- Closes the underside of a drone's hub and carries its power board, so that the board comes out from below in one piece with its cover.
- The hub's floor has a round opening of 86 mm. Around it, three M3 nuts sit on a 96 mm circle at 90°, 210° and 330°.
- The board is round, 84 mm across, and stands on 4 mm spacers with M3 bolts on a 45 mm square, centred on the opening.
- Two battery leads, 5.5 mm thick and 11 mm apart, rise through the middle to the board. They get tugged when the battery is unplugged.
- A stick-on lead anchor, 18 mm square, needs a flat place underneath, 38 mm from the centre toward 270°.
- Two beams under the hub leave 122 mm between them.
- No flight load passes through it. Dry outdoor use; 100 a year.

A flat disc does the whole job, so I cut it by laser from 1.5 mm 6061-T6, then tumble and anodise it.

At 105 mm across, it overlaps the opening by 9.5 mm all round and leaves 2.8 mm of metal outside each screw hole. It also stays clear of the beams.

The two leads together measure 16.5 mm across. A 26 mm centre hole takes them with a 2 mm rubber grommet, which keeps the cut edge off the insulation. The anchor sits between the screws at 210° and 330°, where nothing else needs the surface, and takes the tug before it reaches the board's solder.

Four 3.4 mm holes on the 45 mm square hold the board. Three more on the 96 mm circle let the hatch drop once its screws are out.

The part in build123d (millimetres):

```python
"""Belly hatch."""

from build123d import *

M3_CLEAR = 3.4
SHEET_T = 1.5
HUB_HOLE = 26
HATCH_D = 105
HATCH_PCD = 96
BOARD_HOLES = 45


def board_seat():
    """The cable hole and the 45 mm board pattern."""
    with BuildSketch() as holes:
        Circle(HUB_HOLE / 2)
        with GridLocations(BOARD_HOLES, BOARD_HOLES, 2, 2):
            Circle(M3_CLEAR / 2)
    return holes.sketch


with BuildPart() as hatch:
    with BuildSketch():
        Circle(HATCH_D / 2)
        add(board_seat(), mode=Mode.SUBTRACT)
        with PolarLocations(HATCH_PCD / 2, 3, 90):
            Circle(M3_CLEAR / 2, mode=Mode.SUBTRACT)
    extrude(amount=SHEET_T)

result = hatch.part
```
